- Function: ends the sideways swing of a cart's drawbar at 40° each way.
- Datum: the swivel axis, at the underside of the clevis, to which the part is welded. That underside is flat for 21.5 mm to each side and ends 55 mm behind the axis.
- Drawbar: a channel that turns below. Its top is 2 mm under the datum and 4 mm thick. Its square end lies 12 mm behind the axis, and a central tongue, 32 mm wide at its root, tapers on to 20 mm and swings within 21 mm of the axis.
- The channel's top bends down at its sides, from 24 mm out.
- Tilt bolt: 41 mm behind and 26 mm above the datum. The crossbeam's face turns round it at 37 mm and must not be touched.
- Load: 374 N m about the swivel axis.
- 20,000 a year, outdoors.

The drawbar's end is a straight edge, so the stop should meet it flat and not at a corner. I turn that edge by 40° each way and use the two lines as the block's front flanks. They meet the drawbar about 28 mm from its middle, where 374 N m becomes some 13 kN.

Between the flanks the front is cut straight, 22 mm behind the axis, so the drawbar's 20 mm tongue passes. The block is 42.8 mm wide, just within the clevis's flat.

It is 8 mm thick: 2 mm of gap, 4 mm of drawbar, and 2 mm more to catch the bend at the channel's side. The rear edge is at 46 mm. Its lower edge then passes 34.4 mm from the tilt bolt, 2.6 mm clear of the beam, and 9 mm of clevis is left behind it for the weld.

S235 plate, blanked, with 4 mm corner radii.

The part in FreeCAD (millimetres):

```python
"""Swivel stop. Its lower face is z = 0, so the datum, the clevis's underside, lies at z = 8; y runs to the rear."""

import math

import FreeCAD as App
import Part
from FreeCAD import Vector

REAR_ENDS = (-472, 12)
STOP_T, STOP_FACE, STOP_REAR = 8, (20, 38), 46  # a block under the clevis meets the drawbar's end and ends the swivel
SWIVEL_RANGE = 40
COS, SIN = math.cos(math.radians(SWIVEL_RANGE)), math.sin(math.radians(SWIVEL_RANGE))
STOP = [(x * COS - REAR_ENDS[1] * SIN, x * SIN + REAR_ENDS[1] * COS) for x in STOP_FACE]
STOP += [(STOP[1][0], STOP_REAR)]
STOP += [(-x, y) for x, y in STOP[::-1]]

outline = Part.makePolygon([Vector(x, y, 0) for x, y in STOP + STOP[:1]])
stop = Part.Face(outline).extrude(Vector(0, 0, STOP_T))
stop = stop.makeFillet(4, [e for e in stop.Edges if e.BoundBox.ZLength > STOP_T / 2])

result = stop
Part.show(result)
```
